This cover closes the right half of a moving arm that carries a row of pipetting probes. Take x from the row, y from the front plate's outer face and heights from the bench. The arm's front and rear plates end at x = 111.5, with M3 threads in their edges at y = 4.8 and 597.5, at heights 590 and 690; a carriage begins at y = 602.3. Probes rise and sink through top and bottom within 25 mm of the row. Tubes hang out below between y = 223 and 303, as far out as x = 80, from a bracket that reaches down to 514. A 42 mm square motor at x = 82, y = 560 stands up to 842, while a collar at y = 505 to 531 is screwed on from below at x = 55 and 103. Service needs an opening in the side, over y = 490 to 535 and heights 712 to 763; 150 a year.

A long shell with openings top and bottom suits one folded sheet: 1.5 mm 5052, laser-cut, bent twice to a 3 mm inner radius and powder coated. At this thickness the two flanges make it stiff enough to be held by four M3 screws.

- **Section:** the side lies flat on the plates' edges, with its outer face at x = 113. Flanges at heights 510 and 817 run in to x = 32, 7 mm clear of the probes.
- **Length:** 602 mm, 0.3 mm short of the carriage.
- **Top:** the flange stops at y = 531, behind the collar, and so clears the motor that stands through it.
- **Bottom:** a notch from y = 219 to 307 and out to x = 88 lets the tubes swing. Its corners are rounded to 6 mm, and a 25 mm strip outside it keeps the flange in one piece.
- **Side:** the service opening has 3 mm corners. Two holes in the top take the collar's screws.

The model, in FreeCAD:

```python
"""Right probe cover. x runs from the probe row and z from the bench; the front plate's outer face lies at y = -345."""

import math
import FreeCAD as App
import Part
from FreeCAD import Vector

X, Y, Z = Vector(1, 0, 0), Vector(0, 1, 0), Vector(0, 0, 1)
CLEAR = {3: 3.4}  # ISO 273 medium


def grid(xs, ys, zs):
    many = lambda v: v if isinstance(v, (list, tuple, range)) else [v]
    return [Vector(x, y, z) for x in many(xs) for y in many(ys) for z in many(zs)]


def pair(middle, half):
    return (middle - half, middle + half)


GUIDE_20_TOP = 30
SHEET = 1.52
PLATE_10 = 9.53
PLATE_13 = 12.7
BEAM_SEAT = 300
CARRIAGE_Y = BEAM_SEAT - GUIDE_20_TOP
ARM_SEAT_Y = CARRIAGE_Y - PLATE_13
ARM_HALF, ARM_LOW, ARM_TOP = 113, 510, 817  # the cover
FRONT_Y = -345
Y_RAIL_MIDDLE = -82
ANCHOR_HALF = 40
BACK_Y = ARM_SEAT_Y - PLATE_10
COVER_SLOT = 32
COLLAR_X = (43, 115)
COLLAR_Y = (160, 186)
TUBE_NOTCH_X = 88
SIDE_PORT = ((145, 190), (712, 763))
ARM_COVER_SCREWS = grid(ARM_HALF, (FRONT_Y + PLATE_10 / 2, BACK_Y + PLATE_10 / 2), (590, 690))
COLLAR_SCREWS = grid(pair(sum(COLLAR_X) / 2, 24), sum(COLLAR_Y) / 2, ARM_TOP - SHEET)


def slab(xs, ys, zs, r=0, about=Z):
    """A block between the given faces, its edges along one axis rounded to r."""
    block = Part.makeBox(xs[1] - xs[0], ys[1] - ys[0], zs[1] - zs[0], Vector(xs[0], ys[0], zs[0]))
    if r:
        along = [e for e in block.Edges if abs(e.tangentAt(e.FirstParameter).dot(about)) > 0.9]
        block = block.makeFillet(r, along)
    return block


def rods(points, way, d, length):
    return [Part.makeCylinder(d / 2, length, p, way) for p in points]


def fold_line(x, low, top, r):
    """One face of the folded sheet in section, from the lower flange's edge to the upper one's, with bends of radius r."""
    at = lambda u, v: Vector(u, FRONT_Y, v)
    m = r * (1 - math.sqrt(0.5))
    return [
        Part.LineSegment(at(COVER_SLOT, low), at(x - r, low)).toShape(),
        Part.Arc(at(x - r, low), at(x - m, low + m), at(x, low + r)).toShape(),
        Part.LineSegment(at(x, low + r), at(x, top - r)).toShape(),
        Part.Arc(at(x, top - r), at(x - m, top - m), at(x - r, top)).toShape(),
        Part.LineSegment(at(x - r, top), at(COVER_SLOT, top)).toShape(),
    ]


def folded(t, r):
    """Sheet of thickness t, folded to inner radius r."""
    outer = fold_line(ARM_HALF, ARM_LOW, ARM_TOP, r + t)
    inner = fold_line(ARM_HALF - t, ARM_LOW + t, ARM_TOP - t, r)
    ends = [
        Part.LineSegment(Vector(COVER_SLOT, FRONT_Y, a), Vector(COVER_SLOT, FRONT_Y, b)).toShape()
        for a, b in ((ARM_LOW, ARM_LOW + t), (ARM_TOP - t, ARM_TOP))
    ]
    wire = Part.Wire(Part.sortEdges(outer + inner + ends)[0])
    return Part.Face(wire).extrude(Y * (ARM_SEAT_Y - 0.3 - FRONT_Y))


part = folded(SHEET, 3)
part = part.cut(slab((0, ARM_HALF), (COLLAR_Y[1], ARM_SEAT_Y), (ARM_TOP - 8, ARM_TOP)))
part = part.cut(slab((0, TUBE_NOTCH_X), pair(Y_RAIL_MIDDLE, ANCHOR_HALF + 4), (ARM_LOW, ARM_LOW + SHEET), 6))  # the probes' tubes hang through here
for hole in rods(ARM_COVER_SCREWS, -X, CLEAR[3], SHEET) + rods(COLLAR_SCREWS, Z, CLEAR[3], SHEET):
    part = part.cut(hole)
part = part.cut(slab((ARM_HALF - SHEET, ARM_HALF), *SIDE_PORT, 3, X))

result = part.removeSplitter()
Part.show(result)
```
